50 a year are needed of a cover for the right hip arm of a walking exoskeleton. The arm's inner side faces the patient, its top holds a cable connector, and the thigh's drum turns against it, leaving a valley that could catch a finger.

Origin in the middle of the hip axis; x toward the robot's left, y rearward, z up:
- The arm's inner face is at x = -180, rounded to 55 about the hip axis. M3 threads at y = ±30, z = ±30.
- Its top face is at z = 52 and ends in a round of radius 55 about x = -208, y = 160. M3 threads at x = -178 and -238, y = 190.
- The connector's pocket opens upward at x = -196 to -250, y = 63 to 92.
- The drum, radius 55, turns about the hip axis outboard of the arm's plate, from x = -202 to -280. Behind it the arm runs out to x = -266 as a beam, 0.7 mm off the drum, whose front face stands at y = 40 from z = 39 up to the top.
- Nothing may stand above z = 80, and little room may be taken from the patient.

Three surfaces need covering: a side, a top and the valley between drum and arm. One printed piece does all three without seams. PA12 powder suits the quantity, and needs no draft or split for the hood.

Toward the patient I allow a 4 mm plate. The heads of its four M3 screws sit in counterbores 2 mm deep, so none stands out against the hip. The top is a 2.5 mm lid that follows the arm's outline, closes the connector's pocket and takes two countersunk M3 screws at the rear.

A hood spans the valley from y = -6.5 to 81. It stays 1.2 mm off the turning drum and reaches z = 63, under the limit of 80. Its roof is 4 mm thick, since a hand may lean on it, but only 2.5 mm at y = 0, where the front rounds down. Only its inner and rear sides hold it: less than 20 N on the front outer corner closes the 1.2 mm, and the hood then rubs on the drum, which carries the hand. Over the drum's crown it ends in a blunt lip rather than running out to nothing.

The hood's outer wall closes the valley's outboard end. Between y = 20 and 48 it follows the drum down to z = 35, still 1.2 mm off it. If it stopped at z = 52.2 there, as it does further back, the gap under it, between drum and beam, would be up to 14 mm high and let in a fingertip of 9 mm, which the drum would draw into the 0.7 mm slit at the beam as the hip flexes. The wall overlaps the beam by 8 mm and hangs 4 mm outboard of it, too narrow a gap for that fingertip. Ending at y = 44 it would close the valley too, but run down to a sharp point; at 48 its lower end is blunt.

The part in build123d (millimetres):

```python
"""Right arm cover."""

import math
from dataclasses import dataclass, replace
from functools import cache
from build123d import *

CUT = Mode.SUBTRACT
HERE = Location()
UP, DOWN = (0, 0, 1), (0, 0, -1)
IN = (-1, 0, 0)


def sin(degrees):
    return math.sin(math.radians(degrees))


def cos(degrees):
    return math.cos(math.radians(degrees))


def frame(origin, z, x=None):
    return Plane(origin, x_dir=x, z_dir=z).location


def on_circle(diameter, angles, z):
    return [(diameter / 2 * cos(a), diameter / 2 * sin(a), z) for a in angles]


def evenly(count, start=0):
    return [start + 360 * k / count for k in range(count)]


CAP, BUTTON, SUNK = "ISO4762", "ISO7380", "ISO10642"
PITCH = {3: 0.5, 4: 0.7, 5: 0.8, 6: 1, 8: 1.25}
CLEARANCE = {3: 3.4, 4: 4.5, 5: 5.5, 6: 6.6, 8: 9}  # ISO 273 medium
HEAD = {CAP: {3: 5.5, 4: 7, 5: 8.5, 6: 10, 8: 13}, BUTTON: {3: 5.7, 4: 7.6, 5: 9.5, 6: 10.5, 8: 14}, SUNK: {d: 2.24 * d for d in PITCH}}


@dataclass(frozen=True)
class Screws:
    """A pattern of like screws. Each seat lies under a head, z pointing out; grip is what they pass before their thread bites."""
    kind: str
    d: int
    length: int
    grip: float
    seats: list
    sink: float = 0  # depth of the counterbore

    def at(self, *places):
        return replace(self, seats=[place * seat for place in places for seat in self.seats])

    def clear(self, wider=0):
        """Cuts the clearance holes, with their countersinks or counterbores."""
        r, head = (CLEARANCE[self.d] + wider) / 2, (HEAD[self.kind][self.d] + wider) / 2
        mouth = [(r, r - head), (head, 0)] if self.kind == SUNK else [(r, 0), (head + 0.25, 0)] if self.sink else [(r, 0)]
        top = [(mouth[-1][0], self.sink)] if self.sink else []
        turn([(0, -self.grip), (r, -self.grip), *mouth, *top, (0, self.sink)], CUT, self.seats)

    def tap(self, depth=None):
        """Cuts the tapped holes, 3 pitches past the tips unless a depth is given."""
        end = self.grip + depth if depth else self.length + 3.1 * PITCH[self.d]
        turn([(0, -self.grip), (self.d / 2, -self.grip), (self.d / 2, -end), (0, -end)], CUT, self.seats)


def screws(kind, d, length, grip, out, points, sink=0):
    return Screws(kind, d, length, grip, [frame(p, out) for p in points], sink)


@dataclass(frozen=True)
class Drive:
    """A joint cartridge. z runs from the output face to the motor; the wires leave toward +x."""
    drum: float  # outside diameter
    flange: float  # z of the face that the link's ring seats on
    pilot: float  # diameter in that ring
    mount: tuple  # bolt circle, screw and its length
    dowel: tuple  # circle, diameter and length
    output: tuple  # bolt circle and screw
    bearing: tuple  # crossed rollers: bore, outside, width
    seal: float  # diameter that the lip runs on
    room: tuple  # diameter and z of the room round the hub nut
    cup: tuple  # flexspline: z of its face, depth to the circular spline, pitch diameter
    boss: tuple  # flexspline boss: diameter, bore, bolt circle, thickness, screw and its length
    spline: tuple  # circular spline: diameter, width, bolt circle, screw, its length and count
    motor: tuple  # stator diameter, stack, end winding, air gap diameter, rotor bore
    ratio: int

    spline_z = property(lambda s: s.cup[0] + s.cup[1])
    motor_z = property(lambda s: s.spline_z + s.spline[1])
    stack_z = property(lambda s: s.motor_z + 9)
    rim = property(lambda s: s.stack_z + s.motor[1] + s.motor[2] + 0.7)
    end = property(lambda s: s.rim + SHIELD)
    shoulder = property(lambda s: BEARING_Z + s.bearing[2])
    housing_relief = property(lambda s: (s.bearing[1] + 2.4, BEARING_Z - 1, BEARING_Z + 1))  # thread reliefs: diameter, z and z
    hub_relief = property(lambda s: (s.bearing[0] - 1.6, s.shoulder - 1.5, s.shoulder + 0.5))
    rim_circle = property(lambda s: s.spline[0] - 6.5)
    mount_screws = property(lambda s: screws(CAP, *s.mount[1:], RING - RING_RECESS, UP, on_circle(s.mount[0], evenly(8, 22.5), s.flange + RING - RING_RECESS)))
    dowels = property(lambda s: [Pos(p) for p in on_circle(s.dowel[0], (135, 225), s.flange - DOWEL_DEPTH)])  # carry the torque, and let it in one way only
    spline_screws = property(lambda s: screws(CAP, *s.spline[3:5], s.spline[1], UP, on_circle(s.spline[2], evenly(s.spline[5], TIE_ANGLE + 180 / s.spline[5]), s.motor_z)))
    tie_screws = property(lambda s: screws(CAP, s.spline[3], TIE_LENGTH, s.end - s.motor_z, UP, on_circle(s.spline[2], evenly(4, TIE_ANGLE), s.end)))
    cup_screws = property(lambda s: screws(CAP, *s.boss[4:], s.boss[3] + CLAMP_RING, UP, on_circle(s.boss[2], evenly(8), s.cup[0] + s.boss[3] + CLAMP_RING)))
    shield_screws = property(lambda s: screws(BUTTON, 3, 8, SHIELD, UP, on_circle(s.rim_circle, (90, 180, 270), s.end)))
    reader_screws = property(lambda s: screws(BUTTON, 3, 6, 2 * READER_EAR, UP, on_circle(READER_EARS, (90, 270), s.end + 2 * READER_EAR)))

    def output_screws(self, ear, length, sink=0):
        return screws(SUNK, self.output[1], length, ear - sink, DOWN, on_circle(self.output[0], evenly(8, 22.5), sink - ear), sink)


SMALL = Drive(drum=110, flange=28, pilot=88, mount=(96, 4, 30), dowel=(99, 5, 12), output=(56, 6), bearing=(70, 100, 13), seal=80, room=(90, 23.5),
              cup=(10.5, 21.8, 63.5), boss=(40, 20, 30, 5.5, 6, 16), spline=(85, 10, 75, 4, 16, 16), motor=(69, 18, 4.5, 51, 40), ratio=120)
BEARING_Z = 6  # the crossed roller bearing's outer face
RING, RING_RECESS = 26, 2  # a link's ring round the cartridge, and the recess for the screw heads
DOWEL_DEPTH = 6  # in the gear housing
TIE_ANGLE = 22.5
TIE_LENGTH = 40
CLAMP_RING, SHIELD = 2.5, 2
READER_EARS = 41
READER_EAR = 1.5
DRUM_R = SMALL.drum / 2
WALL = 2.5  # printed covers
ROTATION_X, ROTATION_Y, ROTATION_FACE = 208, 160, 38
ARM_X = (180, 195, 266)  # inner face, outer face of the plate, outer face of the beam
ARM_EAR = 14
ARM_BOTTOM = -47
ARM_TOP = ROTATION_FACE + ARM_EAR
ARM_FLARE = 45
ARM_COVER_X, ARM_HOOD = 176, (-2, 81, 63, 274)  # hood: y that sets out its front slope, rear y, top, outer x
ARM_HOOD_LIP = -6.5  # y where the hood ends blunt over the drum
ARM_HOOD_SKIRT = (20, 48, 35)  # its outer wall hangs lower here and shuts the valley's end: y from and to, and z
ARM_COVER_SCREWS = screws(BUTTON, 3, 8, 2, IN, [(ARM_X[0] - 2, y, z) for y in (-30, 30) for z in (-30, 30)], 2)
ARM_LID_SCREWS = screws(SUNK, 3, 8, WALL, UP, [(ROTATION_X + x, ROTATION_Y + 30, ARM_TOP + WALL) for x in (-30, 30)])


def outline(points):
    """A polygon with rounded corners."""
    area = sum(a[0] * b[1] - a[1] * b[0] for a, b in zip(points, points[1:] + points[:1]))
    face = Face(Wire.make_polygon([p[:2] for p in (points if area > 0 else points[::-1])]))
    for x, y, *radius in points:
        if radius and radius[0]:
            face = face.fillet_2d(radius[0], [face.vertices().sort_by_distance((x, y, 0))[0]])
    return face


def box(x0, x1, y0, y1, r=0):
    return outline([(x0, y0, r), (x1, y0, r), (x1, y1, r), (x0, y1, r)])


def disc(r, x=0, y=0):
    return Face(Wire.make_circle(r, Plane((x, y, 0))))


def blend(r, first, *others):
    """The faces as one, rounded where their outlines cross."""
    corners = [v for face in (first, *others) for v in face.vertices()]
    whole = first.fuse(*others).clean().faces()[0]
    return whole.fillet_2d(r, [v for v in whole.vertices() if min(v.distance_to(c) for c in corners) > 0.01])


def prism(plane, faces, start, end, mode, at):
    """Sketches the faces on a plane and extrudes them from start to end."""
    plane = Plane(at * plane.offset(start).location)
    with BuildSketch(plane) as sketch:
        add(faces)
    extrude(sketch.sketch, amount=end - start, dir=plane.z_dir, mode=mode)


def along_x(faces, x0, x1, mode=Mode.ADD, at=HERE):
    prism(Plane.YZ, faces, x0, x1, mode, at)


def along_z(faces, z0, z1, mode=Mode.ADD, at=HERE):
    prism(Plane.XY, faces, z0, z1, mode, at)


def turn(profile, mode=Mode.ADD, places=(HERE,)):
    """Revolves a face, or a profile of (radius, z), about the z axis of each place."""
    if isinstance(profile, list):
        points = []
        for before, (r, z, *size), after in zip(profile[-1:] + profile, profile, profile[1:] + profile[:1]):
            corner = Vector(r, z)
            points += [corner + (Vector(*p[:2]) - corner).normalized() * size[0] for p in (before, after)] if size else [corner]
        profile = Face(Wire.make_polygon(points))
    with BuildPart(mode=Mode.PRIVATE) as round_body:
        with BuildSketch(Plane.XZ):
            add(profile)
        revolve(axis=Axis.Z)
    add([place * round_body.solid() for place in places], mode=mode)


def arm_plan(inner):
    beam = outline([(inner, -70), (ARM_X[2], -70), (ARM_X[2], 103, 8), (255, 150), (inner, 150)])
    return blend(ARM_FLARE, disc(DRUM_R, ROTATION_X, ROTATION_Y), beam)


@cache
def make_left_arm_cover():
    front, rear, top, outer = ARM_HOOD
    lid = ARM_TOP + WALL
    with BuildPart() as cover:
        along_x([disc(DRUM_R + 1), box(0, 91, ARM_BOTTOM - 3, lid)], ARM_COVER_X, ARM_X[0])
        along_z(arm_plan(ARM_COVER_X) - box(100, 300, -80, 45), ARM_TOP, lid)
        with BuildPart() as hood:
            along_x(outline([(front - 12, ARM_TOP + 0.2), (rear, ARM_TOP + 0.2), (rear, top, 6), (front + 4, top, 14)]), ARM_COVER_X, outer)
            fillet([edge for face in hood.faces().filter_by(Axis.X) for edge in face.edges() if edge.center().Z > lid], 3)
            along_x(box(*ARM_HOOD_SKIRT, top - 4, 2), outer - 4, outer)
            along_x([disc(DRUM_R + 1.2), box(0, rear - WALL, 0, top - 4)], ARM_X[0], outer - 4, CUT)
            along_x([disc(DRUM_R + 1.2), box(-DRUM_R, ARM_HOOD_LIP, 0, top)], ARM_X[0], outer, CUT)
        ARM_COVER_SCREWS.clear()
        ARM_LID_SCREWS.clear()
    return cover.part


def end(bench, on, by, at, out, row, **more):
    return {"on": on, "by": by, "at": bench.point(at), "out": bench.way(out), "row": bench.way(row), **more}


left = make_left_arm_cover()

with BuildPart() as right:
    add(left)
    mirror(about=Plane.YZ, mode=Mode.REPLACE)

result = right.part
```
